Each end of a small double-shaft stepper motor drives a gripper's lead screw. This part joins the two shafts. Measure from the face of the motor's mount. The motor's other end has no mount; there, measure from 5 mm outside its case.

- Motor shaft: 4 mm across, with a flat 0.5 mm deep, ending at 6 mm.
- Lead screw: the same 4 mm end with a flat, from 6 mm to its 5 mm shoulder at 11.5 mm.
- The gripper's jaw comes as near as 12 mm. Around the axis, 8 mm of radius is free.
- 8 N mm at peak, 600 rpm, both directions, no play that the fingers would show.
- Must come apart with a hex key.
- 500 a year.

With 12 mm between mount and jaw, the coupling can be 11 mm long with 0.5 mm free at each end. Each shaft gets 5.5 mm of it. A flexible coupling would not fit that length, so this is a rigid sleeve. Its 4 mm bore is reamed right through in one pass, which keeps both shafts in line.

One M3 set screw presses on each flat, at 2.75 and 8.25 mm from the end. At 8 N mm and a 2 mm radius the shaft pushes with only 4 N, so one screw a side is plenty, and it locks both directions.

The outside is 11 mm. From flat to surface is then 5.5 − 1.5 = 4 mm, so a 4 mm long set screw ends flush and nothing sticks out as it spins.

Stainless 303 turns easily, gives the small threads strength and needs no plating that would close the bore.

CAD program (CadQuery, mm):

```python
"""Coupling. Its axis is z, and z = 0 is its end toward the motor, 0.5 mm out from the face of the mount."""

import cadquery as cq

COUPLING_L, COUPLING_SCREWS = 11, (2.75, 8.25)

set_screws = (
    cq.Workplane("XZ", origin=(0, 5.5, 0))
    .pushPoints([(0, z) for z in COUPLING_SCREWS])
    .circle(3 / 2)
    .extrude(5)
)

result = (
    cq.Workplane("XY")
    .circle(11 / 2)
    .circle(4 / 2)
    .extrude(COUPLING_L)
    .edges("%CIRCLE")
    .chamfer(0.3)
    .cut(set_screws)
)
```
